In a toy's battery holder, AA cells lie side by side, and one contact has to link each pair in series. Two links per toy, 40,000 a year.

Datum: the bay floor, midway between the two cells. The cell axes are 15.7 mm apart and 7.25 mm above the floor. One cell meets the link with its plus pole. The other presses through a coil spring soldered to it, 4.95 mm inside diameter, with 8 to 11 N.

The link goes in from above and must stay when cells are pulled out. It stands between ribs that leave a gap of 0.36 mm and give slightly. The outer walls are 30.5 mm apart at the rim, 14.7 mm up, and lean in at 0.6° a side toward the floor. Current is 0.7 A, or 1.8 A with the motor held. Dry rooms, some handling with damp fingers.

Plain DC01 steel, nickel plated, is cheap, solders well and resists damp fingers. Its resistance hardly matters: 15.7 mm of a 0.4 × 12.2 mm section is about 0.4 milliohm. A progressive die stamps it flat in one run.

Sheet of 0.4 mm wedges lightly in the 0.36 mm gap. The plate is 29.9 mm wide and 12.2 mm high, so it covers both cell axes and ends below the rim.

Two pips, 0.6 mm high, are embossed on the axes. One meets the plus pole. The other centres the spring: its foot is 4.8 mm across, inside a coil of 4.95 mm. Both pips are alike, so either end can take the spring.

A barb on each side edge, 4 mm above the floor, bites 0.09 mm into the wall. It is ramped below and square above, so the plate slides down easily and resists being lifted.

The model, in CadQuery:

```python
"""Bridge plate."""

import math
import cadquery as cq

DRAFT = 0.6
HOLDER_H = 20
BAY_W, BAY_PITCH = 14.8, 15.7
FLOOR_Z = 5.3
CELL_D = 14.5
PLATE_T, PLATE_W, PLATE_H, PLATE_R = 0.4, 14.2, 12.2, 1
TOOTH_AT, TOOTH_RAMP, TOOTH_BITE = 4, 1.5, 0.09  # a barb on each edge of a plate bites into the bay's wall
PIP_D, PIP_H = 3.6, 0.6


def slope(angle):
    return math.tan(math.radians(angle))


def plate_corners(pips):
    """A contact plate in the flat: the cell's axis at y = 0, the floor below it."""
    between, low = (max(pips) - min(pips)) / 2, -CELL_D / 2
    edge, tooth = between + PLATE_W / 2, low + TOOTH_AT
    tip = between + BAY_W / 2 - (HOLDER_H - FLOOR_Z - TOOTH_AT) * slope(DRAFT) + TOOTH_BITE
    side = [(edge, low), (edge, tooth - TOOTH_RAMP), (tip, tooth - PLATE_T), (tip, tooth), (edge, tooth), (edge, low + PLATE_H)]
    return side + [(-x, y) for x, y in side[::-1]]


BRIDGE_PIPS = (-BAY_PITCH / 2, BAY_PITCH / 2)

pip = cq.Solid.makeCone(PIP_D / 2 + PIP_H, PIP_D / 2, PIP_H)
pips = cq.Workplane("XY").pushPoints([(x, 0) for x in BRIDGE_PIPS]).eachpoint(lambda loc: pip.moved(loc))

plate = (
    cq.Workplane("XY")
    .polyline(plate_corners(BRIDGE_PIPS))
    .close()
    .extrude(PLATE_T)
    .edges("|Z")
    .edges("<Y or >Y")
    .fillet(PLATE_R)
    .union(pips.translate((0, 0, PLATE_T)))
    .cut(pips)
)

result = plate
```
